Two of these parts together carry a swivelling tap spout at its root and keep it from lifting out. Depths are from the underside of the spout's root ring.

- The spout's brass neck is 18 mm across from 0.6 to 9 mm depth, between a 19.2 mm step above and a 21.5 mm shank below.
- The body's bore is 24 mm down to 8.4 mm, then narrows to 22 mm over 1.7 mm. The parts go in with the spout, from above.
- A fixed screw comes in from the back at 5 mm depth. Its dog is 3.5 mm across and reaches to 9.5 mm from the axis.
- The spout turns all round; these parts must not.
- 620 N sideways, 190 N upward.
- Wet, to 60 °C, no later greasing.
- 60,000 a year, two to a tap.

The neck lies between two wider diameters, so a closed ring couldn't get there; two halves laid round it can. They are injection moulded in acetal, which runs on brass without care.

Each half is 8.2 mm long, 0.2 mm less than the neck. The 18.1 mm bore runs on the neck, and the 23.95 mm outside fits the body with 0.05 mm of play, which is tight for a moulding. Sideways, 620 N over 18 × 8.2 mm is about 4 MPa. Upward, 190 N is about 1.8 MPa at the shank's shoulder and 24 MPa at the dog.

The screw's dog stands at the seam, in a 3.6 mm notch shared by both halves, and locks them together. There is a notch at both seams, so the two pieces are alike and either seam can face the screw. A 30-degree chamfer at the lower end leads them into the body and clears its narrowing.

The model, in CadQuery:

```python
"""Half bush. Its origin is on the spout's axis at half the bush's length, 4.8 mm below the root ring's underside; z points up."""

from math import radians, tan
import cadquery as cq

BODY_D = 52
BODY_H = 97
MOUTH_D = 24
KEEPER_Z = 92.2  # the spout's grub screw
WASHER_T = 1
WASHER_SUNK = 0.8
SPOUT_Z = BODY_H - WASHER_SUNK + WASHER_T
NECK_D, NECK_L = 18, 9  # journal for the half bushes; its lower flank bears on them when the water lifts the spout
STEP_L = 0.6
JOURNAL_L, JOURNAL_AT = NECK_L - STEP_L, -(NECK_L + STEP_L) / 2
HALF_D, HALF_BORE, HALF_L, HALF_SEAM, HALF_LEAD = MOUTH_D - 0.05, NECK_D + 0.1, JOURNAL_L - 0.2, 0.3, 0.6
DOG_D = 3.5
NOTCH_D = DOG_D + 0.1

notch = (
    cq.Workplane("XZ", origin=(0, 0, KEEPER_Z - SPOUT_Z - JOURNAL_AT))
    .circle(NOTCH_D / 2)
    .extrude(BODY_D / 2, both=True)
)
half_space = cq.Workplane("YZ").workplane(offset=HALF_SEAM / 2).rect(BODY_D, BODY_D).extrude(BODY_D)

half = (
    cq.Workplane("XZ")
    .polyline(
        [
            (-HALF_BORE / 2, -HALF_L / 2),
            (-HALF_D / 2 + HALF_LEAD, -HALF_L / 2),
            (-HALF_D / 2, -HALF_L / 2 + HALF_LEAD / tan(radians(30))),
            (-HALF_D / 2, HALF_L / 2),
            (-HALF_BORE / 2, HALF_L / 2),
        ]
    )
    .close()
    .revolve(360, (0, 0, 0), (0, 1, 0))
    .cut(notch)
    .intersect(half_space)
)

result = half
```
